- Job: keep the leg of a two-wheeled, hand-guided pole from wandering sideways along its axle. One sits at each end of the leg's hub.
- Axle: aluminium tube, 28 mm outside, ground to h9 and hard-coated, wall 1.5 mm. It must not be drilled or dented.
- Hub: swings on the axle in plastic bushes, whose end flanges are 35 mm across. The part faces such a flange and must leave it about 0.2 mm of play.
- Load: up to 400 N along the axle, when the loaded wheels skid sideways.
- Motion: the flange rubs slowly as the pole is tilted.
- Outdoors, rain and mud, -20 to 55 °C.
- 200 a year.

The axle's thin wall rules out a set screw or a cross pin, so the collar is a plain ring bonded in place. Its bore is 28.3 mm, which leaves 0.15 mm all round for adhesive.

The ring is 6 mm long. Between its chamfers, the bond covers π × 28 × 5.4 = 475 mm². The 400 N skid load then shears it with 0.84 MPa, which is little for a structural adhesive.

The outside is 35 mm, the same as the flange, so nearly the whole flange has a face to run against. All edges have a 0.3 mm chamfer, so that none cuts into the plastic.

It is turned from 6061 tube, which leaves little to bore out. Aluminium on aluminium gives no galvanic trouble in the wet. The play is set by the place where the ring is bonded, so its length needs no close tolerance.

The model, in build123d:

```python
"""Axle collar."""

from build123d import *

BOND = 0.3
AXLE_D = 28
AXLE_COLLAR = (35, 6)


def chamfered(points):
    """The corners (a, b) or (a, b, chamfer) of a closed outline, with the chamfers cut."""
    corners = []
    for before, (a, b, *cut), after in zip(points[-1:] + points[:-1], points, points[1:] + points[:1]):
        here = Vector(a, b)
        corners += [here + (Vector(*p[:2]) - here).normalized() * cut[0] for p in (before, after)] if cut else [here]
    return [(p.X, p.Y) for p in corners]


def half_section(*points, on=Plane.XZ):
    """The sketch of a turned shape, from its corners (diameter, z) or (diameter, z, chamfer)."""
    with BuildSketch(on) as sketch:
        with BuildLine():
            Polyline(*chamfered([(d / 2, *rest) for d, *rest in points]), close=True)
        make_face()
    return sketch.sketch


outside = AXLE_COLLAR[0]
inside = AXLE_D + BOND
length = AXLE_COLLAR[1]
edge = 0.3

with BuildPart() as part:
    ends = (edge,) if edge else ()
    revolve(half_section((inside, 0, *ends), (outside, 0, *ends), (outside, length, *ends), (inside, length, *ends)), Axis.Z)

result = part.part
```
